Two upright walls stand 108 mm apart on the base plate of a pick and place unit. We need the piece that ties them together at the foot and sets their distance.

Datum: the base's top face, midway between the walls; x runs along the walls, y across. Each wall has two holes for M6 screws at x ±11 and a 5 mm dowel hole at x 0, all 7 mm above the base.

A motor draws the walls together with about 1 kN. If the vertical drive fails, the moving slide sinks to 9.5 mm above the base, between y 11 and y 28. A 4 mm encoder cable must cross along x at y −26, out of the slide's way. Keep everything below 15.5 mm, where a motor begins.

Dry, indoors; 150 a year.

The block's length is the walls' distance, so it is a plain bar of 6061, 38 x 14 mm, with both ends milled to 108 mm. Each end has two M6 threads 13 mm deep and a 5 mm dowel pressed in 10 mm deep between them.

At 14 mm tall it would meet the sinking slide. A notch from y 8 to y 32, 7 mm deep, puts its floor 7 mm above the base and leaves 2.5 mm under the slide. A groove 4.2 mm wide and equally deep takes the cable at y −26.

The notch leaves a section of 38 x 7 mm. The walls' 1 kN presses it with 4 MPa and, acting 3.5 mm above its middle, bends it with another 11 MPa. Aluminium is ample. Notch and groove run straight through, so both are milled from the top in one clamping.

The part in build123d (millimetres):

```python
"""Foot block. Ties the walls together at the bottom; the Z encoder's cable is laid in its groove.

The origin is the block's middle, 7 mm above the base's top face.
"""

from build123d import *

NEAR = (0, -1, 0)
FAR = (0, 1, 0)


def pair(middle, half):
    return middle - half, middle + half


def grid(us, vs):
    return [(u, v) for u in us for v in vs]


def at_y(y, points):
    return [(x, y, z) for x, z in points]


PITCH = {2: 0.4, 3: 0.5, 4: 0.7, 5: 0.8, 6: 1, 8: 1.25}
LEAD_IN = 0.4
PRESS = -0.02
WIDTH = 140
HALF = WIDTH / 2
WALL_T = 16
INNER = HALF - WALL_T
PIN_DEPTH = 10
FOOT_W = 38
FOOT_H = 14
FOOT_PITCH = 22
FOOT_PIN_D = 5
FOOT_WAY_W = 4.2
FOOT_NOTCH_Y, FOOT_NOTCH_DEPTH = (8, 32), 7  # the slide dips into it when it falls on its buffers
Z_PLUG_AT = (244, -26)


def stood(point, way, along=None):
    """A place whose z points the given way, and whose x runs along."""
    return Location(Plane(point, x_dir=along, z_dir=way))


def seats(points, way, on=Pos(), along=None):
    return [on * stood(point, way, along) for point in points]


FROM_TOP = (Align.CENTER, Align.CENTER, Align.MAX)


def block(xs, ys, zs, mode=Mode.ADD):
    with Locations(tuple(sum(ends) / 2 for ends in (xs, ys, zs))):
        Box(*(abs(ends[1] - ends[0]) for ends in (xs, ys, zs)), mode=mode)


def cut(xs, ys, zs):
    block(xs, ys, zs, Mode.SUBTRACT)


def drilled(points, way, d, depth):
    """Holes into the face that looks the given way."""
    with Locations(*seats(points, way)):
        Cylinder(d / 2, depth, align=FROM_TOP, mode=Mode.SUBTRACT)


def sunk(points, way, d, mouth):
    with Locations(*seats(points, way)):
        Cone(d / 2, mouth / 2, (mouth - d) / 2, align=FROM_TOP, mode=Mode.SUBTRACT)


def pointed(points, way, d, depth):
    """Blind holes that end in the drill's point."""
    drilled(points, way, d, depth)
    with Locations(*[seat * Pos(0, 0, -depth) for seat in seats(points, way)]):
        Cone(0, d / 2, 0.3 * d, align=FROM_TOP, mode=Mode.SUBTRACT)


def tapped(points, way, size, depth):
    """Blind threads; the core hole goes two pitches deeper."""
    drilled(points, way, size, depth)
    drilled(points, way, size - PITCH[size], depth + 2 * PITCH[size])


def reamed(points, way, d, depth, blind=False):
    drilled(points, way, d, depth)
    sunk(points, way, d, d + 2 * LEAD_IN)
    if blind:
        pointed(points, way, round(d) - 0.2, depth + 0.5)


with BuildPart() as foot:
    Box(FOOT_W, 2 * INNER, FOOT_H)
    cut(pair(0, FOOT_W), FOOT_NOTCH_Y, (FOOT_H / 2 - FOOT_NOTCH_DEPTH, FOOT_H))
    for y, way in ((-INNER, NEAR), (INNER, FAR)):
        tapped(at_y(y, grid(pair(0, FOOT_PITCH / 2), [0])), way, 6, 13)
        reamed([(0, y, 0)], way, FOOT_PIN_D + PRESS, PIN_DEPTH, blind=True)
    cut(pair(0, FOOT_W), pair(Z_PLUG_AT[1], FOOT_WAY_W / 2), (FOOT_H / 2 - FOOT_NOTCH_DEPTH, FOOT_H))

result = foot.part
```
